An aircraft's wing comes apart at a joint 530 mm from its middle. On the inner side of the left joint, one hidden fitting must hold two things: the draw latch that keeps the joint shut, and the pin that stops the outer wing twisting about its spar.

- Datum: x from the wing's middle, y back from the leading edge, z up from the chord line, mm.
- Pin: 8 diameter, 40 long, along x at y 53, z 8; it starts at x 510 and stands out past the joint. Load 250 N up or down.
- Latch: held by one M5 screw, square to the upper skin, at x 500, y 53. It must not press on the skin.
- Upper skin: 1.3 thick plastic, outer face about z 35 here, with an 11.5 hole round the latch's screw.
- End rib: 4 thick plywood, inner face at x 525.6, with an 8.2 hole for the pin.
- Make 120 a year, as light as practical.

Pin and latch sit one above the other at y 53, so a single block can hold both. Its top must follow the curved skin, which a sintered nylon part does without machining.

The block is 24 mm wide and 35.5 mm long, from the chord line up to the skin, and is bonded to skin and rib. The pin is glued into an 8.3 mm bore with 15.5 mm of its length in the nylon. At 250 N the direct bearing pressure is about 2 MPa (250 / (8 × 15.5)). The load acts past the joint, so it also tips the pin. Taken at x 540, the middle of the free length, it has a lever of 22 mm about the middle of the grip, which adds about 17 MPa at the grip's ends (6 × 250 × 22 / (8 × 15.5²)). The peak of about 19 MPa is under half of the 45 MPa or so that sintered nylon bears, even without help from the rib.

For the latch, a 10.5 mm boss rises through a hole in the skin and ends 0.4 mm above it. The latch then clamps on the boss, not on 1.3 mm of plastic. A 6 mm hole, 12 mm deep, takes a melted-in M5 insert, because the screw would strip a thread in nylon.

A solid block would weigh about 27 g, which is not as light as practical. The lower corner under the latch's screw is therefore cut away over the full width, from x 490 to 505 and from z 0 to 19. That saves about 7 g, so that the block weighs about 20 g, and leaves 4 mm of nylon behind the pin's bore and over 3 mm under the insert's hole.

The part in build123d (millimetres):

```python
"""Left inner latch block."""

import math
from functools import cache
from build123d import *

BOND = 0.1  # glue line
PARTING = 0.08  # formed halves stop so far short of the plane in which they are bonded
SEAM = 0.8  # gap round covers and between modules
PLY = 4  # frames, ribs and webs
ROOT_CHORD, TIP_CHORD, SWEEP = 400, 290, 83
THICK, CAMBER = 0.15, 0.04  # NACA 4415, straight underneath behind FLAT_FROM
FLAT_FROM = 0.45
WING_WALL = 1.3
JOINT_X = 530
PANEL = 1010
CENTRE_END = JOINT_X - SEAM / 2
HINGE_FROM_TE = 70
HINGE_Z = 7.3
SHROUD = 7
DOWEL_Y = 53
DOWEL_Z = 8
LATCH_Y = 53
LATCH_SCREWS = (500, 574)
BOOM_X = 490
TAIL_SLOPE, TAIL_CHORD, TAIL_THICK, TAIL_WALL = 39, 298, 0.1, 0.9
TAIL_SPAN = BOOM_X / math.cos(math.radians(TAIL_SLOPE))
TAIL_SKIN = (16, 604)
TAIL_HINGE_Y = 232
TAIL_SHROUD = (6, 1)


def block(x0, x1, y0, y1, z0, z1, mode=Mode.ADD):
    """A block between six faces."""
    add(Solid.make_box(x1 - x0, y1 - y0, z1 - z0, Plane((x0, y0, z0))), mode=mode)


def boss(seats, d, top, bottom, mode=Mode.ADD):
    """Round bosses, or holes, along the z of each seat."""
    add([Solid.make_cylinder(d / 2, top - bottom, Plane(s).offset(bottom)) for s in seats], mode=mode)


def seat(origin, way):
    """A place whose z points along way, and whose x points forward as far as it can."""
    way = Vector(way).normalized()
    ahead = Vector(0, -1, 0) if abs(way.Y) < 0.99 else Vector(1, 0, 0)
    return Plane(origin, x_dir=ahead - way * ahead.dot(way), z_dir=way).location


def on_skin(solid, start, way):
    """The seat where a line from start leaves a body."""
    spot, normal = max(solid.find_intersection_points(Axis(start, way)), key=lambda hit: hit[0].dot(Vector(way)))
    return seat(spot, normal)


def aerofoil(s, thick, camber):
    """Height of the skin over the chord line at s * s of the chord: above for s > 0, below for s < 0."""
    x = s * s
    if camber and s < 0 and x > FLAT_FROM + 1e-9:
        start = aerofoil(-math.sqrt(FLAT_FROM), thick, camber)
        return start + (-0.0105 * thick - start) * (x - FLAT_FROM) / (1 - FLAT_FROM)
    half = 5 * thick * (0.2969 * abs(s) - 0.126 * x - 0.3516 * x**2 + 0.2843 * x**3 - 0.1015 * x**4)
    mean = camber * ((0.8 * x - x * x) / 0.16 if x < 0.4 else (0.2 + 0.8 * x - x * x) / 0.36)
    return mean + math.copysign(half, s)


def closed(points):
    return Wire([Edge.make_spline(points, parameters=list(range(len(points)))), Edge.make_line(points[-1], points[0])])


def foil_points(chord, thick, camber, inset, blunt, reach=1):
    """Round a section in the yz plane, from below to above, with its leading edge at the origin."""
    def skin(s):
        return Vector(0, chord * s * s, chord * aerofoil(s, thick, camber) + blunt / 2 * s**3)

    points = []
    for k in range(-14, 15):
        s = k / 14 * reach
        way = (skin(s + 1e-4) - skin(s - 1e-4)).normalized()
        points.append(skin(s) + Vector(0, way.Z, -way.Y) * inset)
    return points


def foil(chord, thick, camber, inset=0, blunt=0):
    """A closed section. An inset one stops short of the trailing edge."""
    return closed(foil_points(chord, thick, camber, inset, blunt, 0.92 if inset else 1))


def outer_section(x, inset=0):
    return Pos(x, SWEEP * x / PANEL, 0) * foil(ROOT_CHORD + (TIP_CHORD - ROOT_CHORD) * x / PANEL, THICK, CAMBER, inset)


@cache
def wing_body(which, inset=0):
    """The whole "centre", "outer" or "tail" panel, running on past its ends."""
    if which == "outer":
        return Solid.make_loft([outer_section(x, inset) for x in (-20, PANEL + 20)], ruled=True)
    if which == "centre":
        return Solid.extrude(Pos(-JOINT_X - 20, 0, 0) * Face(foil(ROOT_CHORD, THICK, CAMBER, inset)), (2 * JOINT_X + 40, 0, 0))
    return Solid.extrude(Pos(-20, 0, 0) * Face(foil(TAIL_CHORD, TAIL_THICK, 0, inset)), (TAIL_SPAN + 40, 0, 0))


HINGE_Y = ROOT_CHORD - HINGE_FROM_TE
HINGE = {
    "centre": Pos(0, HINGE_Y, HINGE_Z),
    "outer": Pos(0, HINGE_Y, HINGE_Z) * Rot(0, 0, math.degrees(math.atan((SWEEP + TIP_CHORD - ROOT_CHORD) / PANEL))),
    "tail": Pos(0, TAIL_HINGE_Y, 0),
}
DOWEL = Pos(JOINT_X - 20, DOWEL_Y, DOWEL_Z) * Rot(0, 90, 0)


@cache
def latch_frame():
    """Just over the wing's upper skin, with x along the span."""
    return on_skin(wing_body("centre"), (0, LATCH_Y, 0), (0, 0, 1)) * Rot(0, 0, 90) * Pos(0, 0, 0.4)


def latch_seats():
    return [latch_frame() * Pos(x, 0, 0) for x in LATCH_SCREWS]


def ahead_of(which, gap):
    """All that lies more than gap ahead of a panel's hinge line."""
    return HINGE[which] * Solid.make_box(2400, 500, 200, Plane((-1200, -500 - gap, -100)))


@cache
def skin(which, upper):
    """One half of a panel's skin, parted on the chord plane."""
    span = {"centre": (-CENTRE_END, CENTRE_END), "outer": (0, PANEL), "tail": TAIL_SKIN}[which]
    with BuildPart() as p:
        add(wing_body(which))
        block(*span, -10, 500, *((PARTING, 80) if upper else (-80, -PARTING)), Mode.INTERSECT)
        add(ahead_of(which, TAIL_SHROUD[upper] if which == "tail" else SHROUD), mode=Mode.INTERSECT)
        add(wing_body(which, TAIL_WALL if which == "tail" else WING_WALL), mode=Mode.SUBTRACT)
    return p.part


def latch_block(which, x0, x1, into, latch):
    """Bonded to the end rib and under the skin: carries the incidence dowel and the latch's insert."""
    with BuildPart() as p:
        block(x0, x1, LATCH_Y - 11, LATCH_Y + 13, 0, 60)
        add(wing_body(which, WING_WALL + BOND), mode=Mode.INTERSECT)
        boss([latch], 10.5, 0, -8)
        boss([latch], 6, 0, -12, Mode.SUBTRACT)
        boss([into * DOWEL], 8.3, 41, -1, Mode.SUBTRACT)
    return p.part


@cache
def make_left_inner_latch_block():
    with BuildPart() as p:
        add(latch_block("centre", LATCH_SCREWS[0] - 10, CENTRE_END - PLY - BOND, Location(), latch_seats()[0]))
        block(LATCH_SCREWS[0] - 11, LATCH_SCREWS[0] + 5, LATCH_Y - 12, LATCH_Y + 14, -1, 19, Mode.SUBTRACT)  # idle corner under the latch's screw
    return p.part


result = make_left_inner_latch_block()
```
